- One of two transport wheels on a 25 kg weight bench. They roll only when the front of the bench is lifted.
- It turns on a plain M8 bolt. Datum: the bolt's axis, 35 mm above the floor when the bench stands on its feet.
- The bolt is held in a steel fork, 24 mm wide inside. The fork's closed end is 30 mm in front of the axis.
- The fork's sides reach up to 18.3 mm from the axis toward the floor and rear. The wheel must touch the floor before they do.
- With the bench standing, the wheel must be at least 10 mm off the floor, so that the feet carry all the load.
- Load: 125 N, at walking pace, over hard floors and door sills.
- 20,000 a year.

Light load and slow, short use allow a plain plastic wheel with no separate bearing. I mould it in polypropylene, which runs directly on the bolt.

The diameter has a window. Above 50 mm the wheel would come closer than 10 mm to the floor, and below about 37 mm the fork's corner would touch first. At 45 mm it stands 12.5 mm clear and reaches about 4 mm beyond the fork.

The hub is 23 mm long, leaving 0.5 mm at each side of the fork, and keeps the wheel upright. Its 8.4 mm bore widens to 8.6 mm at the ends. The tread is 20 mm wide.

A solid wheel would cool slowly and sink. Instead, a rim of about 3 mm and a hub wall of just under 3 mm are joined by a 2.1 mm web in the middle plane. Both sides are alike, so the mould parts at the centre, and every wall has draft from there outward.

CAD program (OpenSCAD, mm):

```openscad
// Wheel, drawn lying flat: the bolt's axis is Z, and z = 0 is the wheel's middle plane.

$fn = 96;

SHEET = 3;
FORK_W = 30;
WHEEL_D = 45;
WHEEL_W = 20;
WHEEL_HUB_D = 14;
WHEEL_BORE = 8.4;
WHEEL_WALL = 3;

rim = WHEEL_D / 2;
hub = WHEEL_HUB_D / 2;
side = WHEEL_W / 2;
end = FORK_W / 2 - SHEET - 0.5;
web = 0.35 * WHEEL_WALL;

// Each row is [u, v, corner radius].
profile = [
    [WHEEL_BORE / 2, 0, 0],
    [rim, 0, 0],
    [rim - 0.2, side, 1.5],
    [rim - WHEEL_WALL + 0.2, side, 0.5],
    [rim - WHEEL_WALL, web, 1],
    [hub + 0.2, web, 1],
    [hub, end, 0.5],
    [WHEEL_BORE / 2 + 0.1, end, 0]
];

function unit(v) = v / norm(v);
function point(row) = [row[0], row[1]];

// Points of the arc that rounds corner p, between its neighbours a and b.
function corner(a, p, b, radius) =
    radius == 0 ? [p] :
    let (
        u = unit(a - p),
        w = unit(b - p),
        half = acos(u * w) / 2,
        centre = p + unit(u + w) * radius / sin(half),
        first = p + u * radius / tan(half) - centre,
        start = atan2(first[1], first[0]),
        sweep = sign(cross(w, u)) * (180 - 2 * half),
        steps = ceil($fn * abs(sweep) / 360)
    )
    [for (i = [0 : steps])
        let (angle = start + sweep * i / steps)
        centre + radius * [cos(angle), sin(angle)]];

module rounded(rows) {
    n = len(rows);
    polygon([
        for (i = [0 : n - 1])
            each corner(
                point(rows[(i + n - 1) % n]),
                point(rows[i]),
                point(rows[(i + 1) % n]),
                rows[i][2]
            )
    ]);
}

module wheel() {
    rotate_extrude()
        union() {
            rounded(profile);
            mirror([0, 1]) rounded(profile);
        }
}

wheel();
```
